Above the housing of our withdrawable breaker the cubicle's opening would stand open toward live parts. We want a panel there.

Heights are from the floor, widths from the middle, x forward from the pole axes; mm. The housing's roof is at 487, and the panel should close the space from there to 633. Two uprights carry it. Their rear faces are at x 237, with M6 bolts 306 either side, at heights 504 and 616; their outer faces stand 319 either side.

While it is unplugged, a spring clip parks the 0.4 kg control plug on the panel's front, on one M6 bolt, 85 to the right at height 547. Staff push the plug in and pull it out by hand. They also handle the breaker when it is out for maintenance, so no raw edge may be left at the top.

1500 a year, indoors.

A panel that only closes an opening and holds a light plug can be thin, provided that its long free edge is stiffened. It is 1.2 mm DC01, laser-cut, bent and painted.

It is 634 mm wide, which keeps it 2 mm inside the uprights' outer faces at each end. Its lower edge stays 1 mm above the roof, so it does not rub there.

The top is bent back into a 35 mm lip. This stiffens the span between the uprights, where hands push on the plug's clip. The lip's last 10 mm are folded under as a hem: the edge that a hand meets is then round, and three sheet thicknesses deep. The hem does not cover the lip's two ends: left as cut, each would have 35 mm of raw edge at the top, where hands can reach it behind the uprights. The edges and corners of the panel's two ends are therefore rounded to a radius of 0.5 mm, from the foot to the hem. This is done on the flat blank, as a file would not reach into the hem's 1.2 mm gap after bending.

Four 6.6 mm holes take the bolts of the uprights, and a fifth takes the clip's.

The model, in FreeCAD:

```python
"""Shield. The edge of its lip is hemmed, and its two ends are rounded."""

from math import cos, radians, sin

import FreeCAD as App
import Part
from FreeCAD import Vector

ROOF_Z = 487
POST_T = 2
POST_X = 237
POST_Y = 319
TOP_Z = 633
SHIELD_PLATE_T, SHIELD_LIP_X, SHIELD_HEM = 1.2, 202, 10
SHIELD_END_R = 0.5  # rounded on the flat blank, before bending
SHIELD_BOLT_Y, SHIELD_BOLT_ZS = 306, (504, 616)
PLUG_BOLT = (85, 547)  # (y, z)
X = Vector(1, 0, 0)


def xz(x, z):
    """A point of the section, at the shield's low y end."""
    return Vector(x, POST_T - POST_Y, z)


def arc(centre, r, start, end):
    """An arc in the section, between two angles in degrees."""
    return Part.Arc(*[
        xz(centre[0] + r * cos(radians(a)), centre[1] + r * sin(radians(a)))
        for a in (start, (start + end) / 2, end)
    ]).toShape()


def line(a, b):
    return Part.LineSegment(xz(*a), xz(*b)).toShape()


t, hem_x = SHIELD_PLATE_T, SHIELD_LIP_X + SHIELD_HEM
bend = (POST_X - 2 * t, TOP_Z - 2 * t)  # inner radius t
fold = (SHIELD_LIP_X + 1.5 * t, TOP_Z - 1.5 * t)  # inner radius t / 2

section = Part.Wire([
    # outer face, from the foot up and round the hem
    line((POST_X, ROOF_Z + 1), (POST_X, bend[1])),
    arc(bend, 2 * t, 0, 90),
    line((bend[0], TOP_Z), (fold[0], TOP_Z)),
    arc(fold, 1.5 * t, 90, 270),
    line((fold[0], TOP_Z - 3 * t), (hem_x, TOP_Z - 3 * t)),
    line((hem_x, TOP_Z - 3 * t), (hem_x, TOP_Z - 2 * t)),
    # inner face, back to the foot
    line((hem_x, TOP_Z - 2 * t), (fold[0], TOP_Z - 2 * t)),
    arc(fold, t / 2, 270, 90),
    line((fold[0], TOP_Z - t), (bend[0], TOP_Z - t)),
    arc(bend, t, 90, 0),
    line((POST_X - t, bend[1]), (POST_X - t, ROOF_Z + 1)),
    line((POST_X - t, ROOF_Z + 1), (POST_X, ROOF_Z + 1)),
])
shield = Part.Face(section).extrude(Vector(0, 2 * (POST_Y - POST_T), 0))

# the edges round both ends; those along y have their middle at y = 0
ends = [edge for edge in shield.Edges if abs(edge.CenterOfMass.y) > 1]
shield = shield.makeFillet(SHIELD_END_R, ends)

places = [(s * SHIELD_BOLT_Y, z) for s in (-1, 1) for z in SHIELD_BOLT_ZS] + [PLUG_BOLT]
holes = [Part.makeCylinder(6.6 / 2, 3 * t, Vector(POST_X - 2 * t, y, z), X) for y, z in places]

result = shield.cut(holes)
Part.show(result)
```
